Background: the power button of an electric towel rail sits in the foot of one upright. This part closes that foot and holds the switch. Distances are from its outer face, which lies 1 mm below the tube's end.

- Tube: 38 x 25 mm outside, 35.6 x 22.6 mm inside. A 2.9 x 9.5 mm tapping screw enters through the 1.2 mm back wall at 5.5 mm, 13 mm to the right of centre as seen from the front.
- A silicone ring seals to the bore between 9 and 11.5 mm, on a 32.6 x 19.6 mm seat.
- Switch: 16 mm barrel threaded for 15 mm; bezel 18 mm across and 2 mm high; button 0.3 mm prouder. An O-ring under the bezel works at 0.8 mm.
- Two 3 mm nuts, 18 mm across flats, with a 0.5 mm earth tag between them, go on the barrel.
- Button and bezel stay inside the foot.
- The frame must breathe here, yet admit no 1 mm wire.
- Electrically insulating, flame resistant; damp, warm air.
- 10,000 a year.

The switch's 15 mm of thread decides the depths. O-ring, two nuts and tag take 0.8 + 3 + 0.5 + 3 = 7.3 mm, leaving 7.7 mm for the part itself. I give it 7.5 mm, between a recess 4 mm deep and the inner end at 11.5 mm.

In that recess the button ends 0.9 mm inside the foot. The recess is 19 mm across, round an 18 mm bezel. The barrel's hole is 16.2 mm, opening slightly inward as draft.

The first nut bears on a 22 mm hub at the inner end, clear of all walls, so a spanner can turn it before the part goes into the tube.

It is moulded in PBT-GF30 V0, insulating and flame resistant. A flange stops on the tube, a shoulder takes the back screw on the wet side of the seal, and the last 2.5 mm seats the ring. The space beside the hub is hollowed out.

A 0.8 mm breather runs through the floor, on the side away from the screw.

CAD program (FreeCAD, mm):

```python
"""Switch cap. The switch's nut bears on the inner end, clear of all walls, where a spanner turns it before the cap goes in."""

import math

import FreeCAD as App
import Part
from FreeCAD import Vector

UPRIGHT_W, UPRIGHT_D, UPRIGHT_R = 38, 25, 2.5
UPRIGHT_WALL = 1.2
BORE_W, BORE_D, BORE_R = UPRIGHT_W - 2 * UPRIGHT_WALL, UPRIGHT_D - 2 * UPRIGHT_WALL, UPRIGHT_R - UPRIGHT_WALL
CAP_FLANGE, CAP_SHOULDER, CAP_H, CAP_EDGE_R = 1, 9, 11.5, 0.4  # the flange is flush with the tube's sides
CAP_FLOOR, CAP_WALL, CAP_PLAY, DRAFT = 2.5, 1.5, 0.4, 0.7
CAP_SCREW_X = 13
CAP_SCREW_Z = 5.5
CAP_PILOT, CAP_PILOT_L, CAP_BOSS = 2.3, 9.3, 5.5
GASKET_ROOM = 1.5
LAND_R = 0.5
SWITCH_RECESS, RECESS_D = 4, 19  # keeps the button inside the foot
BREATHER_D, BREATHER_X = 0.8, -13  # lets the frame's air out as it warms, and condensate from its own pocket, not from those on the screw's side; shut to a 1 mm wire
LAND_W, LAND_D = BORE_W - 2 * GASKET_ROOM, BORE_D - 2 * GASKET_ROOM
SWITCH_HOLE = 16.2


def outline(centres, r, hub=False):
    """Wire with round corners about the centres, counterclockwise. With hub, its last side is an arc about the origin."""
    following = centres[1:] + centres[:1]
    leaving = [(b - a).cross(Vector(0, 0, 1)).normalize() for a, b in zip(centres, following)]
    arriving = leaving[-1:] + leaving[:-1]
    if hub:
        leaving[-1] = Vector(centres[-1]).normalize() * -1
        arriving[0] = Vector(centres[0]).normalize() * -1
    starts = [c + n * r for c, n in zip(centres, arriving)]
    ends = [c + n * r for c, n in zip(centres, leaving)]
    edges = []
    for i, c in enumerate(centres):
        middle = c + (arriving[i] + leaving[i]).normalize() * r
        edges.append(Part.Arc(starts[i], middle, ends[i]).toShape())
        target = starts[(i + 1) % len(centres)]
        if hub and i == len(centres) - 1:
            middle = (c + centres[0]).normalize() * (c.Length - r)
            edges.append(Part.Arc(ends[i], middle, target).toShape())
        else:
            edges.append(Part.LineSegment(ends[i], target).toShape())
    return Part.Wire(edges)


def prism(centres, r, t, taper=0, hub=False):
    """Solid from the outline at z = 0 to z = t, narrowed by the taper."""
    base = outline(centres, r, hub)
    if taper == 0:
        return Part.Face(base).extrude(Vector(0, 0, t))
    end = outline(centres, r - abs(t) * math.tan(math.radians(taper)), hub)
    end.translate(Vector(0, 0, t))
    return Part.makeLoft([base, end], True, True)


def flat(w, h, r, t, taper=0):
    """Flat rectangle with round corners."""
    x, y = w / 2 - r, h / 2 - r
    return prism([Vector(-x, -y, 0), Vector(x, -y, 0), Vector(x, y, 0), Vector(-x, y, 0)], r, t, taper)


def cap_pockets(hub):
    """Pockets around the hub and the screw boss, open at the inner end."""
    r = CAP_WALL / 2
    reach = hub / 2 + r

    def beside_hub(v):
        return math.sqrt(reach**2 - v**2)

    # centres of the corner radii
    x, y = LAND_W / 2 - CAP_WALL - r, LAND_D / 2 - CAP_WALL - r
    boss_x = CAP_SCREW_X - CAP_BOSS / 2 - r  # screw boss
    boss_y = BORE_D / 2 - CAP_PILOT_L - CAP_WALL - r
    corners = [
        [(-beside_hub(y), y), (-x, y), (-x, -y), (-beside_hub(y), -y)],
        [(beside_hub(y), -y), (x, -y), (x, boss_y), (beside_hub(boss_y), boss_y)],
        [(boss_x, beside_hub(boss_x)), (boss_x, y), (beside_hub(y), y)],
    ]
    pockets = []
    for points in corners:
        pocket = prism([Vector(px, py, 0) for px, py in points], r, CAP_FLOOR - CAP_H, DRAFT, hub=True)
        pockets.append(pocket.translated(Vector(0, 0, CAP_H)))
    return pockets


def cap_body(hub):
    """A flange that stops on the tube's end, a shoulder that is screwed to its back wall, and a land for the seal."""
    flange = flat(UPRIGHT_W, UPRIGHT_D, UPRIGHT_R, CAP_FLANGE)
    flange = flange.makeFillet(CAP_EDGE_R, [e for e in flange.Edges if abs(e.CenterOfMass.z) < 0.01])
    shoulder = flat(BORE_W - CAP_PLAY, BORE_D - CAP_PLAY, BORE_R, CAP_SHOULDER - CAP_FLANGE, taper=DRAFT)
    land = flat(LAND_W, LAND_D, LAND_R, CAP_H - CAP_SHOULDER)
    pilot = Part.makeCylinder(
        CAP_PILOT / 2, CAP_PILOT_L, Vector(CAP_SCREW_X, BORE_D / 2, CAP_SCREW_Z), Vector(0, -1, 0)
    )
    body = flange.fuse(shoulder.translated(Vector(0, CAP_PLAY / 2, CAP_FLANGE)))
    body = body.fuse(land.translated(Vector(0, 0, CAP_SHOULDER)))
    for pocket in cap_pockets(hub):
        body = body.cut(pocket)
    floor_edges = [e for e in body.Edges if abs(e.CenterOfMass.z - CAP_FLOOR) < 0.01]
    return body.makeFillet(CAP_WALL / 3, floor_edges).cut(pilot)


recess = Part.makeCone(
    RECESS_D / 2, RECESS_D / 2 - SWITCH_RECESS * math.tan(math.radians(DRAFT)), SWITCH_RECESS
)
switch_hole = Part.makeCone(
    SWITCH_HOLE / 2, SWITCH_HOLE / 2 + 0.1, CAP_H - SWITCH_RECESS, Vector(0, 0, SWITCH_RECESS)
)
breather = Part.makeCylinder(BREATHER_D / 2, CAP_H, Vector(BREATHER_X, 0, 0))

result = cap_body(hub=RECESS_D + 2 * CAP_WALL).cut(recess).cut(switch_hole).cut(breather)
Part.show(result)
```
